Capillary lines of several bores share a drawer, and this part tells the user which one is in hand. It also stops the two fittings that slide on the line, and gives fingers a hold for pulling a tip out of its port.

- It sits at the middle of a steel capillary 0.794 mm across, and goes on over the end before the fittings do.
- With both fittings forward, their rear faces are 35.8 mm apart. Each must still slide back at least 4 mm.
- Each rear face has a central hole of 1.17 mm, which must not pass over the part.
- Pull along the line: about 1 N.
- Air at 5 to 90 °C; wiped with ethanol.
- 10,000 a year.

A plain length of red LDPE shrink tube does all three jobs. It slips on loose and is shrunk with hot air. Its free bore closes to less than the capillary's 0.794 mm, so it grips all round without glue.

Shrunk, it is 2.2 mm across. That stands 0.5 mm a side beyond the 1.17 mm hole in each fitting, enough for a firm stop. At 25.4 mm long it leaves each fitting 5.2 mm of slide, against the 4 mm asked, and gives two fingers room to pull.

Shrink tube is cross-linked, so it bears ethanol and keeps its shape well above the oven's 90 °C. The section is the same from end to end, so cutting to length is the only shaping.

The model, in CadQuery:

```python
"""Label sleeve."""

import cadquery as cq

TUBE_D = 0.794
LABEL_D, LABEL_L = 2.2, 25.4
LABEL_BORE = TUBE_D - 0.005  # grips the capillary

result = (
    cq.Workplane("XY")
    .circle(LABEL_D / 2)
    .circle(LABEL_BORE / 2)
    .extrude(LABEL_L)
)
```
